A clear cover is wanted for the bowl of a cotton candy cart. It keeps wind and dust off the floss while customers watch and the operator, standing in front, reaches in with a paper cone. Heights are from the top of the bowl's rim.

The rim is 524 mm across, with a lip turned down 7 mm. The cover rests on the rim and lifts off by hand. Four 4 mm rivets, with heads 2.4 mm high on the inside, are to catch under the lip, centred at −10.

The head spins in the middle at about 220 °C, its top at −77; stay 150 mm away from it. The opening should be at least 300 mm wide. The cover may be up to 600 mm across and rise 490 mm. It is washed daily and knocked about in vans. 4,000 a year.

The cover must be clear, tough and free of seams that hold sugar, so it is one thermoformed shell of PETG with a 2 mm wall. The shell has 0.56 m² of surface and is drawn from a disc of 0.22 m², which thins the sheet about 2.5 times: 2 mm sheet would end at 0.8 mm, too weak for the van. It takes 6 mm sheet, which leaves 2.4 mm on average. The draw thins it unevenly, though, and a spot a third below the average has only 1.6 mm. So the hot sheet is first blown into a bubble, which evens the wall, and the first shells are to be measured at their thinnest; if they fall short of 2 mm there, the sheet must be thicker.

The upper part is a half sphere of 245.5 mm inside radius. Below it a wall with 3° of draft runs down to a shoulder that rests on the rim. A 16 mm skirt continues outside the lip, 1.1 mm clear of it at the rivets. The four rivet holes are 4.1 mm, and the heads reach about 1.3 mm under the lip, little enough to spring off. The whole is 531 mm across and rises 330 mm.

The opening is milled after forming, 400 × 340 mm with 152 mm corners. It faces the operator and tilts up by 30°, so the arm enters from above. About 35 mm of wall stays above the rim at the front.

The part in CadQuery (millimetres):

```python
"""Dome."""

import math
import cadquery as cq

BOWL_RIM_R = 262
BOWL_LIP = 7
DOME_R = 245.5
DOME_RISE = 83
DOME_DRAFT = 3
DOME_T = 2
DOME_SKIRT = 16
SKIRT_R, STUD_DROP, STUD_HOLE = BOWL_RIM_R + 1.1, BOWL_LIP + 3, 4.1  # the studs catch under the bowl's lip
OPENING_W, OPENING_H, OPENING_R, OPENING_UP, OPENING_TILT = 400, 340, 152, 5, 30


def dome_form(grow, skirt=DOME_SKIRT):
    """The room under the dome, grown by a wall; its shoulder lies on the bowl's rim at z = 0."""
    r, draft = DOME_R + grow, math.radians(DOME_DRAFT)
    waist = (r * math.cos(draft), DOME_RISE + r * math.sin(draft))
    shoulder, hem = ((SKIRT_R + grow - (z + STUD_DROP) * math.tan(draft), z) for z in (grow, -skirt))
    middle = (math.pi / 2 + draft) / 2
    form = (
        cq.Workplane("XZ")
        .moveTo(*waist)
        .lineTo(waist[0] + (waist[1] - grow) * math.tan(draft), grow)
        .lineTo(*shoulder)
        .lineTo(*hem)
        .lineTo(0, -skirt)
        .lineTo(0, DOME_RISE + r)
        .threePointArc((r * math.cos(middle), DOME_RISE + r * math.sin(middle)), waist)
        .close()
        .revolve(360, (0, 0, 0), (0, 1, 0))
    )
    # by radius, the hem is the widest edge, then the shoulder, then the foot of the wall
    form = form.edges(cq.selectors.RadiusNthSelector(-3)).fillet(7 - grow)
    return form.edges(cq.selectors.RadiusNthSelector(-2)).fillet(4 + grow)


tilt = math.radians(OPENING_TILT)
OPENING_PLANE = cq.Plane(origin=(0, 0, DOME_RISE), xDir=(1, 0, 0), normal=(0, -math.cos(tilt), math.sin(tilt)))

opening = (
    cq.Workplane(OPENING_PLANE)
    .placeSketch(
        cq.Sketch()
        .push([(0, OPENING_UP)])
        .rect(OPENING_W, OPENING_H)
        .reset()
        .vertices()
        .fillet(OPENING_R)
    )
    .extrude(2 * DOME_R)
)

draft = math.radians(DOME_DRAFT)
stud = (
    cq.Workplane(
        cq.Plane(
            origin=(SKIRT_R + DOME_T, 0, -STUD_DROP),
            xDir=(0, 1, 0),
            normal=(math.cos(draft), 0, math.sin(draft)),
        )
    )
    .circle(STUD_HOLE / 2)
    .extrude(5, both=True)
)

dome = dome_form(DOME_T).cut(dome_form(0)).cut(opening)
for k in range(4):
    dome = dome.cut(stud.rotate((0, 0, 0), (0, 0, 1), 45 + 90 * k))

result = dome
```
